- Outer shell of a benchtop reader; its seams must baffle room light.
- Datum: cabinet middle (x), front (y), bench (z), mm. Room 500×600×450.
- Slides from the front over base (z 10–16) and deck (z 122–128), both 437 wide, y 5–506.
- Base: 4.8 holes at x 0, ±150, y 9.5; M3 threads below at x ±211, y 250, 460, the reader's 30 kg lies near y 250, so the two places there lift 147 N each (30 kg / 2), the rear two next to nothing.
- Rear panel: 444 wide, y 506–508, top z 397; screws at x ±67, ±201, z 388.
- Port frame 198×52 at x -103, z 88; button 6.6 and lamp 3 at x -181, z 159, 175.
- Hood: 3 thick, above z 202, ahead of a line from y 104 to y 248 at z 400; magnets at x ±100, y 14, z 207. An 8 mm strip lies under its front.
- Hinges: M5 at x ±150, ±180, y 297, under z 388.
- 400 a year, no steel moulds; ethanol wipes.

With 400 a year and no steel mould, the shell is cast in polyurethane round threaded inserts, then painted. Bent sheet would need its lugs, bosses and ribs welded on.

Casting wants even walls, so most are 4.5 mm, with thicker places at pads, ribs and bosses. Bottom and back are open, which lets the shell slide over the two plates.

Castings scatter by about 0.3%, or 1.3 mm over the 422 mm between the tab holes. Those holes are 5.5 mm for M3 screws, which leaves 2.5 mm. The port opening is 1 mm larger than its frame all round.

Four tabs reach under the base, so its weight rests on them when the reader is lifted and doesn't hang on screws. The front two, near the middle of the reader's depth, take nearly all of it, 147 N each. Their root is 50 mm long and 3.2 mm at its thinnest, a section modulus of 85 mm³. With a lever of 11 mm that makes 147 × 11 / 85 = 19 MPa, about a third of what rigid casting resin bears.

Inside the hood's seam a rib laps the hood by 4 mm. A second rib runs 1 mm above the deck's edge. Light then finds no straight way through these seams.

At the hinges the roof is 12 mm thick, to hold M5 inserts 8 mm long.

CAD program (build123d, mm):

```python
"""Housing."""

import math
from functools import cache
from build123d import *

UP = (0, 0, 1)
DOWN = (0, 0, -1)
FRONT = (0, -1, 0)
BACK = (0, 1, 0)
RIGHT = (1, 0, 0)
STANDING = (Align.CENTER, Align.CENTER, Align.MIN)
WIDTH, DEPTH, HEIGHT, SKIRT_Z = 450, 510, 400, 8
CORNER_R, EDGE_R = 16, 2
BROW_Y, BROW_Z, BROW_R = 90, 385, 250  # the roof falls toward the front
WALL = 4.5
LIP_WALL = 9
LIP_LAP = 4
LIP_ROOT = 14
RIM_WALL = 2
SILL_Z, STRIP_H, STRIP_END = 194, 8, 92
SEAM_Y, SEAM_ANGLE, SEAM_GAP, SEAM_R = 248, 54, 2.5, 12
KEY_X = -181
BUTTON_Z = 159
LED_Z = 175
BUTTON_HOLE = 8
LED_HOLE = 4.4
PORT_X, PORT_Z, PORT_W, PORT_H = -103, 88, 198, 52
FOOT_H = 10
HINGE_X = (-165, 165)
HINGE_Y = 282
HINGE_PITCH = 30
PAD_Z = 388
MAGNET_T = 3
MAGNET_SEAT = 6.1
CATCHES, CATCH_Z, CATCH_GAP = [(x, 14) for x in (-100, 100)], SILL_Z + STRIP_H + LIP_LAP, 1  # two pairs of magnets draw the hood shut with 10 N, against its hinges and its switch
LUGS = [(x, 9.5) for x in (-150, 0, 150)]
TABS, TAB_SIZE = [(x, y) for x in (-211, 211) for y in (250, 460)], (18, 50)  # the side walls reach under the base, and carry it when the reader is lifted
BOSSES = [(x, 388) for x in (-201, -67, 67, 201)]
CAST_PLAY = 1
CAST_HOLE = 5.5
PLATE_T = 6
CHASSIS_Y1 = 506
BASE_Z, DECK_Z = FOOT_H + PLATE_T, 128
POST_X = 210


def at(x, y, z, up=UP):
    """A place whose z axis points along up."""
    return Location(Plane((x, y, z), x_dir=BACK if up[0] else RIGHT, z_dir=up))


def on_z(points, z, up=UP, about=(0, 0)):
    return [at(about[0] + x, about[1] + y, z, up) for x, y in points]


def on_y(points, y, up=BACK, about=(0, 0)):
    return [at(about[0] + x, y, about[1] + z, up) for x, z in points]


def block(x, y, z, mode=Mode.ADD):
    """A box between two limits on each axis, in the open BuildPart."""
    with Locations((x[0], y[0], z[0])):
        Box(x[1] - x[0], y[1] - y[0], z[1] - z[0], align=Align.MIN, mode=mode)


def panel(x, y, mode=Mode.ADD):
    """A rectangle between two limits on each axis, in the open BuildSketch."""
    with Locations((x[0], y[0])):
        Rectangle(x[1] - x[0], y[1] - y[0], align=Align.MIN, mode=mode)


def bore(d, depth, places, sink=0):
    """Holes that run down from each place, countersunk to sink."""
    with Locations(*places):
        Cylinder(d / 2, depth, align=(Align.CENTER, Align.CENTER, Align.MAX), mode=Mode.SUBTRACT)
        if sink:
            Cone(d / 2, sink / 2, (sink - d) / 2, align=(Align.CENTER, Align.CENTER, Align.MAX), mode=Mode.SUBTRACT)


LEAF_HOLES = [(x + s * HINGE_PITCH / 2, HINGE_Y + HINGE_PITCH / 2) for x in HINGE_X for s in (-1, 1)]


@cache
def cabinet(inset):
    """The outer form, or the room that lies inset inside it, open below and behind."""
    x, bottom, rear = WIDTH / 2 - inset, SKIRT_Z - inset, DEPTH + inset
    with BuildPart() as body:
        with BuildSketch(Plane.YZ) as side:
            Polygon((0, bottom), (rear, bottom), (rear, HEIGHT - inset), (BROW_Y, HEIGHT - inset), (0, BROW_Z - inset), align=None)
            fillet(side.vertices().group_by(Axis.Y)[-1].sort_by(Axis.X)[0], BROW_R - inset)
        extrude(amount=WIDTH, both=True)
        with BuildSketch(Plane.XY.offset(bottom)) as plan:
            panel((-x, x), (inset, rear))
            fillet(plan.vertices().group_by(Axis.Y)[0], CORNER_R - inset)
        extrude(amount=HEIGHT + LIP_WALL, mode=Mode.INTERSECT)
        if not inset:
            rims = [e for f in body.faces() if abs(f.normal_at().Z) > 0.9 for e in f.edges()]
            fillet([e for e in rims if e.center().Y < DEPTH and (abs(e.center().X) > 1 or e.center().Y < 1)], EDGE_R)
    return body.part


def hood_side(grow):
    """All that lies before the slanted seam and above the strip."""
    low, high, lean = SILL_Z + STRIP_H, HEIGHT + 20, 1 / math.tan(math.radians(SEAM_ANGLE))
    with BuildPart() as zone:
        with BuildSketch(Plane.YZ) as side:
            Polygon((-20, low), (SEAM_Y - (HEIGHT - low) * lean, low), (SEAM_Y + 20 * lean, high), (-20, high), align=None)
            fillet(side.vertices().group_by(Axis.Y)[0].sort_by(Axis.X)[-1], SEAM_R)
            if grow:
                offset(amount=grow)
        extrude(amount=WIDTH, both=True)
    return zone.part


SMALL_INSERTS = on_z(LUGS, BASE_Z, DOWN) + on_y(BOSSES, CHASSIS_Y1)
HINGE_INSERTS = on_z(LEAF_HOLES, PAD_Z, DOWN)
HOOD_MAGNETS = on_z(CATCHES, CATCH_Z) + on_z(CATCHES, CATCH_Z + CATCH_GAP, DOWN)

with BuildPart() as traps:  # ribs that lap the hood and the deck
    add(hood_side(LIP_ROOT) - hood_side(-LIP_LAP))
    block((-WIDTH, WIDTH), (0, CHASSIS_Y1), (DECK_Z + 1, DECK_Z + 1 + WALL))
with BuildPart() as housing:
    add(cabinet(0) - cabinet(WALL))
    add(hood_side(SEAM_GAP), mode=Mode.SUBTRACT)
    block((-WIDTH, WIDTH), (-1, STRIP_END), (SILL_Z, HEIGHT), Mode.SUBTRACT)
    add((cabinet(WALL) - cabinet(LIP_WALL)) & traps.part)
    block((-POST_X, POST_X), (HINGE_Y + 3, HINGE_Y + 28), (PAD_Z, HEIGHT - WALL))
    block((RIM_WALL - WIDTH / 2, WIDTH / 2 - RIM_WALL), (CHASSIS_Y1, DEPTH), (0, HEIGHT - RIM_WALL), Mode.SUBTRACT)  # rebate for the rear panel
    for x, y in CATCHES:
        block((x - 6, x + 6), (WALL, y + 6), (CATCH_Z - 8, CATCH_Z))
    bore(MAGNET_SEAT, MAGNET_T, HOOD_MAGNETS[:2])
    for x, y in LUGS:
        block((x - 8, x + 8), (WALL, y + 4), (BASE_Z, BASE_Z + 10))
    with Locations(*[(math.copysign(WIDTH / 2 - EDGE_R - TAB_SIZE[0] / 2, x), y, FOOT_H - WALL) for x, y in TABS]):
        Box(*TAB_SIZE, WALL, align=STANDING)
    bore(CAST_HOLE, WALL, on_z(TABS, FOOT_H))
    for x, z in BOSSES:
        block((x - 7.5, x + 7.5), (CHASSIS_Y1 - 14, CHASSIS_Y1), (z - 8, z + 8))
    with Locations((PORT_X, WALL / 2, PORT_Z)):
        Box(PORT_W + 2 * CAST_PLAY, WALL, PORT_H + 2 * CAST_PLAY, mode=Mode.SUBTRACT)
    bore(BUTTON_HOLE, WALL, [at(KEY_X, 0, BUTTON_Z, FRONT)])
    bore(LED_HOLE, WALL, [at(KEY_X, 0, LED_Z, FRONT)])
    bore(4, 6, SMALL_INSERTS)
    bore(6, 8, HINGE_INSERTS)

result = housing.part
```
